Torque enters each half of a roller brush through a rubber-metal coupling, and this part holds the coupling in the end of the roller's tube. The tube is aluminium, 90 mm outside and 84 inside. Two M8 screws pass through its wall, opposite each other, 67 mm from the end. The coupling is a steel-sleeved cylinder, 70.06 mm in diameter and 60 long, pressed in from outside, and the 30 mm shaft that slides in it may come out at its inner end. Peak torque is 100 N m at up to 300 rpm, and the joint must not work loose in years of dust and sun. A bearing stands near, so nothing may reach more than 15 mm beyond the tube. Two per brush, 120 a year.

Thin aluminium is a poor seat for a press fit, so the coupling goes into a steel plug and the plug is bonded into the tube. It is turned from C45 and zinc plated.

The body is 83.7 mm in diameter, which leaves 0.15 mm all round for epoxy, and sits 80 mm deep. At 100 N m the bond carries 2.4 kN on 21,000 mm², about 0.1 MPa. The two M8 screws back it up in threads tapped through the plug's wall.

A 5 mm flange of 90 mm diameter stops the plug at the tube's end and stays well inside the 15 mm. The seat is 70 mm in bore and 60 deep, with a lead-in, and its shoulder stops the coupling flush with the flange. That leaves 6.85 mm of steel round the press fit. Behind the shoulder a 50 mm bore runs right through, so the sliding shaft has room, and the screws' threads are still 17 mm long.

CAD program (CadQuery, mm):

```python
"""Coupling plug. z = 0 is the flange's outer face, 5 mm outside the tube's end; the plug reaches into the tube toward -z."""

import cadquery as cq

CORE_D = 90
CORE_WALL = 3
PLUG_L = 85
PLUG_PLAY = 0.3
PLUG_FLANGE_T = 5
PLUG_SCREW_Z = -72
PLUG_BORE = 50
COUPLING = (70, 60)


def plug_profile():
    r = (CORE_D - PLUG_PLAY) / 2 - CORE_WALL
    return [(r - 1, -PLUG_L), (r, 1 - PLUG_L), (r, -PLUG_FLANGE_T), (CORE_D / 2, -PLUG_FLANGE_T), (CORE_D / 2, 0)]


def coupling_seat():
    """Half section of the coupling's seat, from its lead-in down to its shoulder."""
    r, depth = COUPLING[0] / 2, COUPLING[1]
    return [(r + 1, 0), (r, -1), (r, -depth), (PLUG_BORE / 2, -depth)]


screw_holes = cq.Workplane("XZ").center(0, PLUG_SCREW_Z).circle(8 / 2).extrude(CORE_D / 2, both=True)

socket = (
    cq.Workplane("XZ")
    .polyline([(PLUG_BORE / 2, -PLUG_L), *plug_profile(), *coupling_seat()])
    .close()
    .revolve(360, (0, 0, 0), (0, 1, 0))
    .cut(screw_holes)
)

result = socket
```
